Where a drone's leg meets its skid, a two-piece joint closes round both tubes. I'd like both pieces to come from one design.

Datum is the crossing of the two axes, which stand at right angles. The skid is a carbon tube, 18 mm outside and 16 mm inside, and runs through. A 4.1 mm hole crosses it at the datum, square to both axes. The leg is an aluminium tube, 20 mm outside, whose end stops 11 mm from the datum. A 3.4 mm hole crosses it 42 mm from the datum, in the same direction as the skid's hole.

The worst landings give 280 N along the leg, or 93 N on a foot 207 mm along the skid, which is 19 N m on the joint. The skid must neither turn nor slide. Mud, water, −20 to 50 °C. Yearly quantity: 1,600.

Two equal halves split on the plane of both axes leave straight out of a simple mould, and 1,600 a year pay for it. Glass-filled nylon gives the stiffness.

The half is 56 mm long on the skid and reaches 50 mm up the leg, with 2.3 mm walls and a flat web in the corners. The leg is held over 50 − 11 = 39 mm. There 19 N m presses with 6 × 19,300 / (20 × 39²) = 3.8 MPa at most, which the nylon bears. A wall between the channels takes the leg's end, so landing loads don't rest on the adhesive alone. The channels leave 0.1 mm all round for it.

A drafted 4 mm peg enters the skid's hole and stops it turning and sliding. On one side of the leg is a screw's clearance hole, on the other a pilot boss; turned half round, each meets its partner. A bolt seat 42 mm up closes the mouth through the leg.

The part in CadQuery (millimetres):

```python
"""Tee half. Skid along x, leg along y. Two alike close on each other: each has one screw's head and one screw's boss."""

import math
import cadquery as cq

M3_CLEAR = 3.4
PILOT = 2.4
TAPPING_CLEAR = 3.2
PIN_D = 4
DRAFT = 1
LEG_D = 20
LEG_GAP = 11
SKID_D = 18
TEE_L = 56
TEE_H = 50
TEE_WALL = 2.4
TEE_SCREW = 16
TEE_BOSS = 6.6
GLUE_LINE = 0.1
TEE_BOLT_Y, TEE_BOLT_SEAT, TEE_BOLT_BOSS, TEE_PEG_H = 42, 14, 8, 2.5  # the tee is bonded; a bolt through the leg shuts its mouth, and a peg locates the skid


def tan(degrees):
    return math.tan(math.radians(degrees))


def peg(d, z0, z1, draft, at=(0, 0)):
    """A round of diameter d at z0 that narrows by its draft toward z1."""
    length = abs(z1 - z0)
    return cq.Solid.makeCone(
        d / 2, d / 2 - length * tan(draft), length,
        cq.Vector(at[0], at[1], z0), cq.Vector(0, 0, 1 if z1 > z0 else -1),
    )


def both_sides(half):
    return [*half, *[(-x, y) for x, y in reversed(half)]]


def tee_channels(more):
    end = LEG_GAP - more - 0.2
    skid = cq.Workplane("YZ").circle(SKID_D / 2 + more).extrude(TEE_L, both=True)
    leg = cq.Workplane("XZ").circle(LEG_D / 2 + more).extrude(-2 * TEE_H)
    beyond_end = (
        cq.Workplane("YZ")
        .polyline([
            (end - LEG_D * tan(DRAFT), -LEG_D),
            (3 * TEE_H, -LEG_D),
            (3 * TEE_H, LEG_D),
            (end + LEG_D * tan(DRAFT), LEG_D),
        ])
        .close()
        .extrude(LEG_D, both=True)
    )
    return skid, leg.intersect(beyond_end)


skid_channel, leg_channel = tee_channels(GLUE_LINE)

tee = (
    cq.Workplane("YZ")
    .circle(SKID_D / 2 + TEE_WALL)
    .extrude(TEE_L / 2, both=True)
    .union(cq.Workplane("XZ").circle(LEG_D / 2 + TEE_WALL).extrude(-TEE_H))
    .union(
        cq.Workplane("XY")
        .polyline(both_sides([(TEE_L / 2 - 1, 0), (TEE_L / 2 - 1, 11), (LEG_D / 2 + 1, TEE_H - 6)]))
        .close()
        .extrude(TEE_WALL)
    )
    .union(peg(TEE_BOSS + 0.6, 0, 3, 2, (-TEE_SCREW, TEE_SCREW)))
    .union(peg(TEE_BOSS, 0, 8, 2, (TEE_SCREW, TEE_SCREW)))
    .union(peg(TEE_BOLT_BOSS, TEE_BOLT_SEAT, 0, -2, (0, TEE_BOLT_Y)))
    .cut(skid_channel)
    .cut(leg_channel)
    .cut(cq.Workplane("XY").rect(200, 200).extrude(-50))
    .cut(cq.Workplane("XY").center(-TEE_SCREW, TEE_SCREW).circle(TAPPING_CLEAR / 2).extrude(3))
    .cut(cq.Workplane("XY").center(TEE_SCREW, TEE_SCREW).circle(PILOT / 2).extrude(8))
    .cut(cq.Workplane("XY").center(0, TEE_BOLT_Y).circle(M3_CLEAR / 2).extrude(TEE_BOLT_SEAT))
    .union(peg(PIN_D, SKID_D / 2 + 0.5, SKID_D / 2 - TEE_PEG_H, DRAFT))
)

result = tee
```
